A motor in a prosthetic thumb bends it by driving a worm round a toothed part that stays fixed in the thumb's base. That fixed part is yours; 100 a year.

Datum: the thumb's pivot axis, a 3.5 mm screw. Angles run from the line to the worm with the thumb at rest.
- Worm: hardened steel, module 0.7, one start, 4.6° lead, right-handed, 20° pressure angle, 8.7 mm pitch diameter, 12.4 mm from the pivot. It travels from -35° to +25°.
- Base: a slot 5.1 mm wide, open toward the worm. Opposite the -17° direction its pocket reaches 4.5 mm behind the pivot and is 10.6 mm high.
- Two hardened 2 mm dowels cross the base 4.5 mm from the pivot, at about +20° and -36°.

The peak torque is 2.2 N m, held with the motor off. The joint is greased and has no seals.

The centre distance leaves a pitch radius of 12.4 - 4.35 = 8.05 mm, which is 23 teeth of module 0.7. The worm covers only 60°, so a full wheel would be dead weight in the slot. I keep six pitches, from -55° to +39°, which leaves at least 14° beyond each end of travel.

At 2.2 N m the teeth carry 2.2/0.00805 = 273 N on a point contact, since the 5 mm wide rim is hobbed without a throat. That calls for a hard surface, so it is 16MnCr5: blank milled, teeth hobbed, then case-hardened and phosphated to run in with grease.

Behind the teeth the body narrows to a 6.4 mm wide tail that ends 4 mm behind the pivot, inside the base's pocket. Two 2.03 mm holes take the dowels. Both lie on the worm's side of the pivot, 4.2 mm apart, so they take the teeth's push as well as the torque. I count on no help from the pivot screw, which has play. The worst is the worm at +25°: 273 N along the pitch circle and 273 x tan 20° = 99 N inward turn the part about the dowels' middle with 1.5 N m. That puts 1.5/0.00423 = 355 N on each, and with its half of the push one sees about 480 N, or 480/(2.03 x 5) = 47 MPa on the hole's wall, which is little for this steel. The inner corners are rounded for the cutter.

The model, in build123d:

```python
"""Thumb sector."""

import functools
import math
from build123d import *

MODULE, PRESSURE_ANGLE, BACKLASH = 0.7, 20, 0.08
WORM_PITCH_D = 8.7
WORM_LEAD = math.pi * MODULE
LEAD_ANGLE = math.degrees(math.atan(MODULE / WORM_PITCH_D))  # under 5 degrees: the grip holds without power
WHEEL_T = 5
DIGIT_TEETH = 23
THUMB_SECTOR = (-3.5, 2.5)
SECTOR_KEY_W, SECTOR_KEY_R, THUMB_DOWEL_R, THUMB_DOWEL_SPREAD = 6.4, 4, 4.5, 28
MILL_R = 2.1
THUMB_PIVOT_SCREW = (3.5, 4.5, 2)
DOWEL_RUN = 2.03
UP = (Align.CENTER, Align.CENTER, Align.MIN)


def polar(r, angle):
    return r * math.cos(math.radians(angle)), r * math.sin(math.radians(angle))


def turned(point, angle):
    c, s = polar(1, angle)
    return point[0] * c - point[1] * s, point[0] * s + point[1] * c


def outline(corners, plane=Plane.XY):
    """A sketch through corners (a, b), or (a, b, radius) where they are rounded."""
    flat = [c[:2] for c in corners]
    clockwise = sum(p[0] * q[1] - p[1] * q[0] for p, q in zip(flat, flat[1:] + flat[:1])) < 0
    with BuildSketch(plane) as sketch:
        Polygon(*(flat[::-1] if clockwise else flat), align=None)
        for a, b, radius in (c for c in corners if len(c) == 3):
            fillet(sketch.vertices().sort_by_distance((a, b, 0))[0], radius)
    return sketch.sketch


def across(profile, width, mode=Mode.ADD):
    """A profile extruded evenly to both sides of its plane."""
    extrude(profile, amount=width / 2, both=True, mode=mode)


def rod(start, way, d, length, mode=Mode.ADD):
    with Locations(Plane(start, z_dir=way)):
        Cylinder(d / 2, length, align=UP, mode=mode)


def hole(start, way, d, depth, lead_in=0.0):
    rod(start, way, d, depth, Mode.SUBTRACT)
    if lead_in:
        with Locations(Plane(start, z_dir=way)):
            Cone(d / 2 + lead_in, d / 2 - 0.1, lead_in + 0.1, align=UP, mode=Mode.SUBTRACT)


def wheel_d(teeth):
    return MODULE * (teeth + 2)


@functools.cache
def wheel_rim(teeth):
    """A right-handed helical wheel about z, with a tooth on +x. It meets the worm at a point, so it is case-hardened like the worm and phosphated to
    run in: about 3000 MPa at the thumb's peak torque, where a hard case dents at about 4200."""
    pitch_r, root_r, tip_r = MODULE * teeth / 2, MODULE * (teeth - 2.5) / 2, wheel_d(teeth) / 2
    base_r = pitch_r * math.cos(math.radians(PRESSURE_ANGLE))
    involute = lambda r: math.degrees(math.sqrt(max((r / base_r) ** 2 - 1, 0)) - math.acos(min(base_r / r, 1)))
    spread = lambda r: math.degrees((WORM_LEAD - BACKLASH) / 4 / pitch_r) + involute(pitch_r) - involute(r)
    twist = math.degrees(WHEEL_T * math.tan(math.radians(LEAD_ANGLE)) / pitch_r)
    radii = (root_r, pitch_r, tip_r)
    with BuildPart() as rim:
        with BuildSketch(Plane.XY.offset(-WHEEL_T / 2)) as face:
            with BuildLine():
                for k in range(teeth):
                    at = 360 * k / teeth - twist / 2
                    ThreePointArc(*(polar(r, at - spread(r)) for r in radii))
                    Line(polar(tip_r, at - spread(tip_r)), polar(tip_r, at + spread(tip_r)))
                    ThreePointArc(*(polar(r, at + spread(r)) for r in radii[::-1]))
                    Line(polar(root_r, at + spread(root_r)), polar(root_r, at + 360 / teeth - spread(root_r)))
            make_face()
        add(Solid.extrude_linear_with_rotation(face.sketch.face(), (0, 0, 0), (0, 0, WHEEL_T), twist))
    return rim.part


def sector_angles(pitches):
    first, last = (360 * p / DIGIT_TEETH for p in pitches)
    return first, (first + last) / 2, last


def thumb_sector_corners():
    """The rim between two tooth gaps, and a key behind that lies in the base's head."""
    first, middle, last = sector_angles(THUMB_SECTOR)
    spread, far = (last - first) / 2, wheel_d(DIGIT_TEETH)
    root = SECTOR_KEY_W / 2 / math.tan(math.radians(spread))
    side = [polar(far, spread), (root, SECTOR_KEY_W / 2, MILL_R), (-SECTOR_KEY_R, SECTOR_KEY_W / 2, 2.5)]
    corners = [(far, 0), *side, *((x, -y, *r) for x, y, *r in side[::-1])]
    return [(*turned(c, middle), *c[2:]) for c in corners]


THUMB_DOWELS = [polar(THUMB_DOWEL_R, sector_angles(THUMB_SECTOR)[1] + a) for a in (-THUMB_DOWEL_SPREAD, THUMB_DOWEL_SPREAD)]


def sector_blank(corners, play=0.0):
    with BuildSketch() as blank:
        add(outline(corners))
        Circle(wheel_d(DIGIT_TEETH) / 2 + play, mode=Mode.INTERSECT)
    return blank.sketch


corners = thumb_sector_corners()
bore = THUMB_PIVOT_SCREW[0]
pins = THUMB_DOWELS
pin_hole = DOWEL_RUN

with BuildPart() as wheel:
    add(wheel_rim(DIGIT_TEETH))
    across(sector_blank(corners, 1), 2 * WHEEL_T, Mode.INTERSECT)
    hole((0, 0, WHEEL_T / 2), (0, 0, -1), bore, WHEEL_T)
    for x, y in pins:
        hole((x, y, WHEEL_T / 2), (0, 0, -1), pin_hole, WHEEL_T)

result = wheel.part
```
